The nose camera of a cheap drone needs a light grey trim round its dark face, which also keeps the lens off the ground when the drone tips onto its nose. The face is 21 x 16.4 mm with 4 mm corners. In its middle stands a plinth, 18.5 x 13.9 mm with 2.75 mm corners and 0.7 mm high, which surrounds the lens; the lens's front is 0.4 mm above the face. The trim sits on the ledge round the plinth and must not stick out past the face's outline. 200,000 are needed a year.

A separate ring, moulded in grey ABS, gives the second colour without paint or masking. ABS also matches ordinary housing plastics for gluing.

The outline follows the face exactly. The ring is 1.2 mm wide, which leaves 0.05 mm to the plinth all round, so the plinth centres it while the glue sets. Its back is flat and bears on the whole ledge.

I make it 1.2 mm high. It then stands 0.5 mm above the plinth and 0.8 mm above the lens, and touches a flat floor first. A 0.25 mm chamfer breaks the outer front edge. There are no pins or hooks: the plinth already locates the ring, and on a section this small they would only complicate the mould.

CAD program (build123d, mm):

```python
"""Bezel."""

import math
from functools import cache
from build123d import *

ADD = Mode.ADD
CUT = Mode.SUBTRACT
DRAFT = 1.0  # degrees, unless a call gives its own; this ring's walls have none
FACE = (21, 16.4)
FACE_R = 4
BEZEL_T = 1.2


def tan(angle):
    return math.tan(math.radians(angle))


def rect(u0, u1, v0, v1, r=0):
    return [(u0, v0, r), (u1, v0, r), (u1, v1, r), (u0, v1, r)]


def centred(w, h, r=0, at=(0, 0)):
    return rect(at[0] - w / 2, at[0] + w / 2, at[1] - h / 2, at[1] + h / 2, r)


def grown(points, grow):
    """The corners (u, v) or (u, v, radius) of an outline, moved outward by grow."""
    at = [Vector(p[0], p[1]) for p in points]
    turn = math.copysign(1, sum(a.cross(b).Z for a, b in zip(at, at[1:] + at[:1])))
    out = []
    for k, p in enumerate(points):
        a, b = (at[k] - at[k - 1]).normalized(), (at[(k + 1) % len(at)] - at[k]).normalized()
        to = at[k] + Vector(a.Y + b.Y, -a.X - b.X) * (turn * grow / (1 + a.dot(b)))
        r = p[2] if len(p) > 2 else 0
        out.append((to.X, to.Y, r and max(r + grow * math.copysign(1, a.cross(b).Z * turn), 0.2)))
    return out


def outline(points, plane=Plane.XY, grow=0.0):
    corners = grown(points, grow)
    with BuildSketch(plane) as sketch:
        Polygon(*[c[:2] for c in corners], align=None)
        for u, v, r in corners:
            if r:
                fillet(sketch.vertices().sort_by_distance((u, v, 0))[0], r)
    return sketch.sketch


def tapered(points, z0, z1, draft=DRAFT, grow=0.0, plane=Plane.XY, mode=ADD):
    """A drafted extrusion: the outline lies at z0 and shrinks toward z1."""
    start = outline(points, plane.offset(z0), grow)
    if not draft:
        return extrude(start, amount=abs(z1 - z0), dir=plane.z_dir * math.copysign(1, z1 - z0), mode=mode)
    return loft([start, outline(points, plane.offset(z1), grow - abs(z1 - z0) * tan(draft))], ruled=True, mode=mode)


def block(points, z0, z1, plane=Plane.XY, mode=ADD):
    return tapered(points, z0, z1, 0, plane=plane, mode=mode)


@cache
def make_bezel():
    with BuildPart() as bezel:
        block(centred(*FACE, FACE_R), 0, BEZEL_T)
        chamfer(bezel.faces().sort_by(Axis.Z)[-1].edges(), 0.25)
        tapered(centred(*FACE, FACE_R), 0, BEZEL_T, 0, -BEZEL_T, mode=CUT)
    return bezel.part


result = make_bezel()
```
